This part closes the front of a half-ring PA6 housing over a finished coil, for good. Datum: ring centre, y up, z toward the front, mm; the half lies below y 0.

- Housing: face at z 14, a ledge at z 12.5. The recess above the ledge runs from R35 to R52.5, with 1° draft. The trough below it runs from R35.6 to R51.9 and starts at y -3.6.
- Two windows for the core pass through the end walls, |x| 38.7-46.8. The core's front is at z 8, and they must be closed down to it.
- A sleeved wire Ø2.2 lies at x 50.2, z 10, in a slot 1.8 wide in the end wall. It must not lift or slip.
- The other half's rim comes down to y 0.2.

The cables in the ring carry 660 V. Damp indoor air, V-0. Make 20,000 a year.

Since the coil is never serviced, the cover can be welded, which needs no screws or room for them. It is moulded in the housing's own PA6 V0, so the two melt together.

The plate is 1.5 mm thick and lies flush on the ledge with 0.1 mm of play round it. A plug 1 mm deep enters the trough and brings the front to 2.5 mm. The plug is moulded 0.25 mm oversize along both curved walls for an ultrasonic shear weld; the finished form shows it at size, with the melt as a 0.45 mm bead along the walls.

Two tongues, 7.3 mm wide, reach down to z 8.2 and close the core windows 0.2 mm short of the core. A tooth 1.4 mm wide enters the wire's slot and ends at z 11.1, level with the top of the sleeve, so the wire can't rise. A 0.2 mm chamfer marks the seam.

The model, in FreeCAD:

```python
"""Lower cover."""

import FreeCAD as App
import Part
from FreeCAD import Vector
from math import radians, tan

R_WINDOW, R_RING, THICK = 32.5, 55, 28
WALL = 2.5
DRAFT = 1
REBATE, LEDGE = 1.5, 0.6  # the step on which a cover stops, flush with the face
COVER_PLAY, SEAM = 0.1, 0.2
WELD_BEAD = 0.45  # the bead to which a cover's plug melts
RIM = 0.2  # each rim stands back from the split, so that nothing prises the hinge
PLAY = 0.2
FACE = THICK / 2
FLOOR, LAND = FACE - WALL, FACE - REBATE
SLOPE = tan(radians(DRAFT))
LEAN = LAND * SLOPE  # of an inside wall, from its end to the middle
CORE_IN, CORE_OUT, CORE_W = 40, 46, 16
POLE_ROOM = (CORE_IN - 1.3, CORE_OUT + 0.8)  # wider inside, where the nylon's swelling closes it
FLANGE_Y = 4
LINK_D = 2.2
LINK_X = 50.2
LINK_Z = 10
PINCH_W = LINK_D - 0.4


def half_ring(section, joint, top):
    """Half ring with a section of (radius, z) points, cut off short of the split.

    The cut is joint away from the split at the height top, and leans back below it.
    """
    points = [Vector(r, 0, z) for r, z in section]
    half = Part.Face(Part.makePolygon(points + points[:1])).revolve(Vector(0, 0, 0), Vector(0, 0, -1), 180)
    x, high = -R_RING, FACE + 1
    gap = Part.makePolygon([
        Vector(x, -joint - top * SLOPE, 0),
        Vector(x, WALL, 0),
        Vector(x, WALL, high),
        Vector(x, -joint + (high - top) * SLOPE, high),
        Vector(x, -joint - top * SLOPE, 0),
    ])
    return half.cut(Part.Face(gap).extrude(Vector(2 * R_RING, 0, 0)))


def peg(x, y, width, depth, end):
    """Drafted peg, centred on x and y, from the land down to the height end."""
    wires = []
    for z in (LAND, end):
        a = width / 2 - (LAND - z) * SLOPE
        b = depth / 2 - (LAND - z) * SLOPE
        wires.append(Part.makePolygon([
            Vector(x - a, y - b, z),
            Vector(x + a, y - b, z),
            Vector(x + a, y + b, z),
            Vector(x - a, y + b, z),
            Vector(x - a, y - b, z),
        ]))
    return Part.makeLoft(wires, True, True)


# Distance from the split to the inside of the wall that keeps the former in
joint_wall = FLANGE_Y - LEAN - PLAY

# plate, with a chamfered seam along both arcs of its front face
r_in, r_out = R_WINDOW + WALL + COVER_PLAY, R_RING - WALL - COVER_PLAY
plate = half_ring([
    (r_in + REBATE * SLOPE, LAND),
    (r_out - REBATE * SLOPE, LAND),
    (r_out - SEAM * SLOPE, FACE - SEAM),
    (r_out - SEAM, FACE),
    (r_in + SEAM, FACE),
    (r_in + SEAM * SLOPE, FACE - SEAM),
], RIM, FACE)

# plug; the melt stands as a bead along both walls
inset, joint = WALL + LEDGE, joint_wall + COVER_PLAY
r_in, r_out = R_WINDOW + inset, R_RING - inset
bottom = FLOOR - WELD_BEAD
plug = half_ring([
    (r_in + (LAND - bottom) * SLOPE, bottom),
    (r_in + WELD_BEAD, bottom),
    (r_in + WELD_BEAD, FLOOR),
    (r_out - WELD_BEAD, FLOOR),
    (r_out - WELD_BEAD, bottom),
    (r_out - (LAND - bottom) * SLOPE, bottom),
    (r_out, LAND),
    (r_in, LAND),
], joint, LAND)

# tongues that close the core windows
tongues = [
    peg(side * sum(POLE_ROOM) / 2, -(WALL / 2 + RIM),
        POLE_ROOM[1] - POLE_ROOM[0] - 4 * PLAY, WALL - 2 * RIM, CORE_W / 2 + PLAY)
    for side in (-1, 1)
]

# a tooth that shuts the clamp on the link
tooth = peg(LINK_X, -WALL, PINCH_W - 2 * PLAY, WALL, LINK_Z + LINK_D / 2)

result = plate.fuse([plug, tooth] + tongues).removeSplitter()
Part.show(result)
```
